The lid closes the rear of a robot wrist's gearbox and carries the ends of its shafts. z is the distance outward from its seating face; angles are seen from the gearbox side.

- Oil room behind it: 124 mm round, plus lobes of 44 mm at y = ±72.
- At y = ±72: shafts in bearings 20 × 37 × 9, flush with the face, and seals 20 × 35 × 7 near the outside. Load up to 1.1 kN each.
- Centre: tube bearing 30 × 42 × 7, flush; a 15 mm shaft with seal 15 × 26 × 7; its locating bearing, 12 × 32 × 10, from z = 20 to 30, fitted last by hand and kept by a circlip.
- Motor bell: 80 mm bore; four M6 on a 100 mm circle.
- Eighteen M8 screws pass through on a 176 mm circle, nine each side, 18° apart.
- Two 6 mm dowels on a 146 mm circle, at 27° and 207°.
- Must pass a 200 mm bore.
- 200 a year.

Four bearings and three seals in line with other bores ask for a stiff, stable piece. The lid is turned from continuously cast ductile iron bar, which is dense enough to hold oil, and bored from both faces.

It is 196 mm across, 2 mm clear all round in the bore that it must pass. The plate is 22 mm thick: at each outer shaft a bearing and a seal take 16.5 mm and leave a 5.5 mm shoulder between them. The centre holds three pieces in a row and needs more depth, so a boss stands 12 mm out. Its outside also centres the motor bell.

The pressed bearing seats are 0.01 mm tight. The locating bearing's bore is 0.02 mm loose, because nothing can back that bearing once the gears are in; a shoulder and a circlip hold it.

The weak spot is the sealing land, only 3 to 4 mm wide round the lobes. It relies on flange sealant.

The model, in OpenSCAD:

```openscad
/* Wrist lid. Here the seating face lies at z = -350 and outward is -z: the brief's z = 22 is z = -372. */

$fn = 96;
eps = 0.01;

PLAY = 0.06;
SNUG = 0.01;
LEAD_IN = 0.8;
END_PLAY = 0.2;
PUSH = 0.02;  // play of a bearing ring that is pushed home by hand (g6, G7)
SHAFT_OFFSET = 72;
WRIST_PILOT = 200;
GEAR_ROOM = [-350, -304];
LID_T = 22;
LID_BOSS = 12;

// inner diameter, outer diameter, width
PINION_BEARING = [20, 37, 9];
TUBE_BEARING = [30, 42, 7];
PINION_SEAL = [20, 35, 7];
SHAFT_SEAL = [15, 26, 7];
SHAFT_BEARING = [12, 32, 10];
LID_CLIP = [33.7, 1.3];  // groove: across, wide

HAND_MOTOR_PILOT = 80;
HAND_MOTOR_CIRCLE = 100;
M6_PITCH = 1;
M8_CLEAR = 9;

function polar(radius, angle) = radius * [cos(angle), sin(angle)];

function ring(radius, count, start = 0) =
    [for (k = [0 : count - 1]) polar(radius, start + 360 * k / count)];

// The outline with each corner that has a third number chamfered by it.
function broken(points) =
    let (n = len(points))
    [for (k = [0 : n - 1])
        let (point = points[k], p = [point[0], point[1]])
        each len(point) == 2 ? [p] :
            [for (other = [points[(k + n - 1) % n], points[(k + 1) % n]])
                let (q = [other[0], other[1]])
                p + (q - p) * point[2] / norm(q - p)]];

// A circlip's groove in a wall of radius r, from z toward way.
function groove(r, clip, z, way) =
    [[r, z], [clip[0] / 2, z], [clip[0] / 2, z + way * clip[1]], [r, z + way * clip[1]]];

LID_DOWEL_ANGLE = 27;
A4_CASE = [for (side = [0, 180], k = [-4 : 4]) polar(88, side + 18 * k)];
LID_DOWELS = ring(73, 2, LID_DOWEL_ANGLE);
SHAFT_SPOTS = [[0, SHAFT_OFFSET], [0, -SHAFT_OFFSET]];
MOTOR_SCREWS = ring(HAND_MOTOR_CIRCLE / 2, 4, 45);

LID_FACE = GEAR_ROOM[0] - LID_T;
TUBE_END = GEAR_ROOM[0] - TUBE_BEARING[2];
SHAFT_BEARING_X = [LID_FACE + 2 - SHAFT_BEARING[2], LID_FACE + 2];
BOSS_FACE = LID_FACE - LID_BOSS;
BOSS_BORE = (SHAFT_BEARING[1] + PUSH) / 2;
SHAFT_SEAL_X = SHAFT_BEARING_X[1] + 1;
SEAL_END = SHAFT_SEAL_X + SHAFT_SEAL[2] + 0.3;
BOSS_R = HAND_MOTOR_PILOT / 2 - PLAY / 2;
LID_R = WRIST_PILOT / 2 - 2;
TUBE_BORE = (TUBE_BEARING[1] - SNUG) / 2;

// The half section (r, z) of the lid; a third number is a chamfer.
WRIST_LID = [
    [10, SEAL_END],
    [SHAFT_SEAL[1] / 2, SEAL_END],
    [SHAFT_SEAL[1] / 2, SHAFT_BEARING_X[1], LEAD_IN],
    [BOSS_BORE, SHAFT_BEARING_X[1]],
    each groove(BOSS_BORE, LID_CLIP, SHAFT_BEARING_X[0], -1),
    [BOSS_BORE, BOSS_FACE, 0.5],
    [BOSS_R, BOSS_FACE, LEAD_IN],
    [BOSS_R, LID_FACE],
    [LID_R, LID_FACE, 2],
    [LID_R, GEAR_ROOM[0], 0.5],
    [TUBE_BORE, GEAR_ROOM[0], LEAD_IN],
    [TUBE_BORE, TUBE_END - 0.5],
    [19.25, TUBE_END - 0.5],
    [19.25, TUBE_END - 2],
    [10, TUBE_END - 2]
];

module at(spots) {
    for (spot = spots) translate(spot) children();
}

// The seating face, with z out of the material.
module lid_in() {
    translate([0, 0, GEAR_ROOM[0]]) children();
}

// The outer face, with z out of the material.
module lid_out() {
    translate([0, 0, LID_FACE]) rotate([180, 0, 0]) children();
}

// A round machined bore, cut from the face to depth below it; fit gives it a lead-in.
module seat(d, depth, fit = false) {
    r = d / 2;
    wall = fit ? [[r, -LEAD_IN], [r + LEAD_IN, 0], [r + LEAD_IN, eps]] : [[r, eps]];
    rotate_extrude()
        polygon([[0, eps], [0, -depth], [r, -depth], each wall]);
}

// A blind hole of diameter d to depth, with the core drilled on to deep.
module hole(d, depth, core, deep) {
    rotate_extrude()
        polygon([[0, eps], [d / 2, eps], [d / 2, -depth],
                 [core / 2, -depth], [core / 2, -deep], [0, -deep]]);
}

module reamed(d, depth) {
    hole(d, depth, d - 0.2, depth + 0.5);
}

module tapped(d, depth, pitch) {
    hole(d, depth, d - pitch, depth + 2.5 * pitch);
}

difference() {
    rotate_extrude($fn = 288) polygon(broken(WRIST_LID));

    // pinion bearings and seals
    lid_in() at(SHAFT_SPOTS) {
        seat(PINION_BEARING[1] - SNUG, PINION_BEARING[2] + END_PLAY, fit = true);
        translate([0, 0, -PINION_BEARING[2]]) seat(32, 7);
    }
    lid_out() at(SHAFT_SPOTS)
        seat(PINION_SEAL[1], PINION_SEAL[2] + 0.3, fit = true);

    // case screws, dowels and motor screws
    lid_out() at(A4_CASE)
        translate([0, 0, -LID_T - eps]) cylinder(d = M8_CLEAR, h = LID_T + 2 * eps);
    lid_in() at(LID_DOWELS) reamed(6, 11);
    lid_out() at(MOTOR_SCREWS) tapped(6, 16, M6_PITCH);
}
```
